- Job: a lengthwise member in the floor of a driverless cart. It ties two cross tubes together and carries equipment between them.
- Cross tubes: painted steel, 40 high, with facing sides 545 mm apart. This member lies flush with them above and below.
- Datum: the face of the first cross tube.
- On top: two panel slides cross at 20–50 and 300–330. A battery tray lies on it from 420 to the far end. Slides and tray are welded to it.
- Below: a sheet cover is held by M5 screws at 40, 273 and 505, on the member's centre line. It comes off for service.
- Load: 100 N at each slide and 250 N from the tray.
- Indoors, dry.
- 80 a year.

The loads are small. Even 450 N at mid-span gives 450 × 545 / 4 = 61 N m, under 10 MPa in a 60 × 40 × 5 tube. What settles the section is the fit. At 40 high it lies flush with the cross tubes, so tray, slides and cover all meet flat faces.

The 5 mm wall gives each M5 thread one full diameter of length, so the cover needs no nuts that can't be reached inside a closed tube. The three threaded holes go through the lower wall only.

I saw it square to 545 mm from S355 tube, drill it in a jig, weld its ends to the cross tubes, weld the slides and the tray on top, and paint them all together. At 80 a year, stock tube needs no tooling.

The part in CadQuery (millimetres):

```python
"""Floor rail, about the tube's axis, with z up. The first cross tube's face, the brief's datum, is at x = -380."""

import cadquery as cq


def grid(xs, ys):
    return [(x, y) for x in xs for y in ys]


def both(size):
    return (-size, size)


WALL = 5
WALL_SCREW = 5  # a thread in a wall is one diameter long
SILL_W = 60
SILL_H = 40
SILL_X = (-410, 195)
FLOOR_RAIL_Y = 320
FLOOR_RAIL_X = (SILL_X[0] + SILL_W / 2, SILL_X[1] - SILL_W / 2)
BELLY_B_HOLES = grid((-340, -107, 125), both(FLOOR_RAIL_Y))


def span(ends):
    return ends[1] - ends[0]


def tube(xs, width, height):
    """Rectangular tube along x, about that axis."""
    section = cq.Workplane("YZ", origin=(xs[0], 0, 0))
    outside = section.rect(width, height).extrude(span(xs)).edges("|X").fillet(2 * WALL)
    inside = (
        section.rect(width - 2 * WALL, height - 2 * WALL)
        .extrude(span(xs))
        .edges("|X")
        .fillet(WALL)
    )
    return outside.cut(inside)


def along(xs):
    return [(x, 0) for x in xs]


FLOOR_RAIL_HOLES = sorted({x for x, _ in BELLY_B_HOLES})
xs = FLOOR_RAIL_X
screws = FLOOR_RAIL_HOLES

holes = (
    cq.Workplane("XY", origin=(0, 0, -SILL_H / 2))
    .pushPoints(along(screws))
    .circle(WALL_SCREW / 2)
    .extrude(WALL)
)

result = tube(xs, SILL_W, SILL_H).cut(holes)
```
